This nut closes the cable entry of a servo motor by squeezing a rubber seal round a 7 mm cable, and must keep out water jets. With the top of the entry's neck as datum, an M11 x 1 male thread runs 4.9 mm down and a flat shoulder lies 6.5 mm down; on the neck stands the seal, 9.8 mm wide and 3.7 mm high when free, narrowing to 8.4 mm over its last 0.7 mm, and it should be pressed by about 0.6 mm. It is tightened by spanner, may rise 12 mm above the neck, and 30,000 are needed a year.

The nut has to turn a screw motion into pressure on the seal from above and from the side. A cone inside does both: the bore narrows from 10 to 7.6 mm between 7.7 and 9 mm from the nut's lower end. The 7.6 mm mouth clears the cable by 0.3 mm a side.

PA6 is tough enough for a small nut under steady thread load. It is moulded with a plain bore and then tapped 6.2 mm deep, so the mould needs no unscrewing core.

When tight, the nut hangs 5.5 mm below the neck's top. That covers the whole 4.9 mm thread and leaves 1 mm above the shoulder, so the seal, not the shoulder, stops it.

The lower 5 mm is a hexagon 14 mm across flats, with 1.5 mm of wall outside the thread. Above it the nut is round, with a 2 mm radius at the top. Total height is 10.5 mm.

CAD program (CadQuery, mm):

```python
"""Gland nut.

z runs up from the nut's lower end, which lies 5.5 mm below the neck's top when the nut is tight.
NUT_FROM, NUT_HEX and NUT_TO are heights above the motor's body; the neck's top is at 12.5 there.
"""

import math
import cadquery as cq

NECK_D = 11
NECK_PITCH = 1
NUT_AF, NUT_FROM, NUT_HEX, NUT_TO = 14, 7, 12, 17.5
NUT_THREAD, NUT_CONE = 6.2, (7.7, 9)
POWER_D = 7


def slope(depth, degrees):
    return depth * math.tan(math.radians(degrees))


def revolved(points):
    """A solid turned about z from a closed outline of (radius, z)."""
    return cq.Workplane("XZ").polyline(points).close().revolve(360, (0, 0), (0, 1))


def hexagon(across_flats, corner):
    return cq.Sketch().regularPolygon(across_flats / 2 / math.cos(math.pi / 6), 6).vertices().fillet(corner)


def gland_nut_moulding():
    top, minor, mouth = NUT_TO - NUT_FROM, (NECK_D - NECK_PITCH) / 2, POWER_D / 2 + 0.3
    height = NUT_HEX - NUT_FROM
    nut = (
        cq.Workplane("XY")
        .placeSketch(
            hexagon(NUT_AF, 1.2),
            hexagon(NUT_AF - 2 * slope(height, 0.6), 1.2).moved(cq.Location(cq.Vector(0, 0, height))),
        )
        .loft(ruled=True)
        .rotate((0, 0, 0), (0, 0, 1), 30)
    )
    collar = revolved([(0, 0), (NUT_AF / 2 - 0.1, 0), (NUT_AF / 2 - 0.22, top), (0, top)]).faces(">Z").edges().fillet(2)
    bore = revolved([(0, 0), (NECK_D / 2 + 0.1, 0), (minor + 0.08, 0.5), (minor, NUT_CONE[0]), (mouth, NUT_CONE[1]), (mouth, top), (0, top)])
    return nut.union(collar).cut(bore)


# the thread is tapped, not moulded
thread = cq.Workplane("XY").circle(NECK_D / 2).extrude(NUT_THREAD)

result = gland_nut_moulding().cut(thread)
```
